- Closes the back of an ice maker's machine cabinet, lets out the condenser's warm air and carries the connections.
- Datum: middle of the lower edge; x to the right as seen from the machine's front. The cabinet is 760 mm wide, with 787 mm of height under the cover.
- Screws, 4.2 mm: at x = ±364, heights 16, 42, 380, 720 and 775; for the control box at x = 50, 170 and 290, height 475.
- Mains inlet: snap-in IEC C14 with switch, opening 27.5 × 47.5 mm, at (80, 538).
- Water inlet: G3/4 thread at (−315, 550), held by a nut.
- Waste spout: 25.3 mm across, at (−265, 40.5).
- Air: a 300 mm fan blows across the cabinet toward −x. The base's rim covers the lowest 55 mm.
- Fingers must stay out; wall side, damp; 1,500 a year.

Everything on this panel is a hole, so it stays a flat sheet: 758 × 787.4 mm of 1 mm stainless 304, with no folds. The side panels' flanges stiffen its edges. The gauge suits the catches of the snap-in mains inlet.

The air has turned a corner before it leaves, so the outlet should be generous. I use 162 slots of 80 × 8 mm, six across and 27 high. Together they open 0.101 m², 1.4 times the fan's disc of 0.071 m². An 8 mm slot stops a finger without a separate grille. The field lies between 79 and 451 mm up, above the base's rim and below the control box's screws.

Thirteen 4.8 mm holes clear the screws, and two 27 mm holes pass the water thread and the waste spout. The turret press punches slots and holes.

The model, in FreeCAD:

```python
"""Back panel."""

import FreeCAD as App
import Part
from FreeCAD import Vector

WIDTH, HEIGHT = 760, 1884
HALF = WIDTH / 2
SKIN = 0.8
PANEL = 1
SCREW_HOLE = 4.8
LEG_H = 115
BIN_H = 976
GASKET = 4
HEAD_Z = LEG_H + BIN_H + GASKET
HEAD_H = HEIGHT - HEAD_Z
WALL_H = HEAD_H - 2 * SKIN
BACK_SCREW_X = HALF - 16
WALL_SCREWS, COVER_SCREW, STRAP_SCREWS = (42, 380, 720), HEAD_H - 14, (16, -40)
VENT_L, VENT_W, VENT_PITCH = 80, 8, (88, 14)
BACK_VENTS = ((85, 265), (6, 27))
AUGER_X = -265
WASTE_AT = (AUGER_X, 40.5)
INLET_VALVE = Vector(-315, -30, 550)
BOX_X = 170
BOX_Z = 500
BOX_SCREWS = [(BOX_X + x, BOX_Z - 25) for x in (-120, 0, 120)]
MAINS_INLET = (-90, 38)
BACK_HOLES = {SCREW_HOLE: [(s * BACK_SCREW_X, z) for s in (-1, 1) for z in (*WALL_SCREWS, COVER_SCREW, STRAP_SCREWS[0])] + BOX_SCREWS,
              27: [(INLET_VALVE.x, INLET_VALVE.z), WASTE_AT]}
INLET_CUT, INLET_AT = (27.5, 47.5), (BOX_X + MAINS_INLET[0], BOX_Z + MAINS_INLET[1])  # IEC 60320 C14 inlet


def vents(middle, count):
    """A field of slots, too narrow for a finger."""
    r = VENT_W / 2
    x = VENT_L / 2 - r
    outline = Part.Wire([
        Part.LineSegment(Vector(-x, 0, -r), Vector(x, 0, -r)).toShape(),
        Part.Arc(Vector(x, 0, -r), Vector(x + r, 0, 0), Vector(x, 0, r)).toShape(),
        Part.LineSegment(Vector(x, 0, r), Vector(-x, 0, r)).toShape(),
        Part.Arc(Vector(-x, 0, r), Vector(-x - r, 0, 0), Vector(-x, 0, -r)).toShape(),
    ])
    slot = Part.Face(outline).extrude(Vector(0, -PANEL, 0))
    return [
        slot.translated(Vector(middle[0] + (i - (count[0] - 1) / 2) * VENT_PITCH[0],
                               0,
                               middle[1] + (j - (count[1] - 1) / 2) * VENT_PITCH[1]))
        for i in range(count[0]) for j in range(count[1])
    ]


back = Part.makeBox(WIDTH - 2, PANEL, WALL_H, Vector(1 - HALF, -PANEL, 0))
inlet = Part.makeBox(INLET_CUT[0], PANEL, INLET_CUT[1],
                     Vector(INLET_AT[0] - INLET_CUT[0] / 2, -PANEL, INLET_AT[1] - INLET_CUT[1] / 2))
inlet = inlet.makeFillet(1, [e for e in inlet.Edges if e.BoundBox.YLength > PANEL / 2])
back = back.cut(inlet)
for d, places in BACK_HOLES.items():
    back = back.cut([Part.makeCylinder(d / 2, PANEL, Vector(x, 0, z), Vector(0, -1, 0)) for x, z in places])
back = back.cut(vents(*BACK_VENTS))  # the air outlet

result = back
Part.show(result)
```
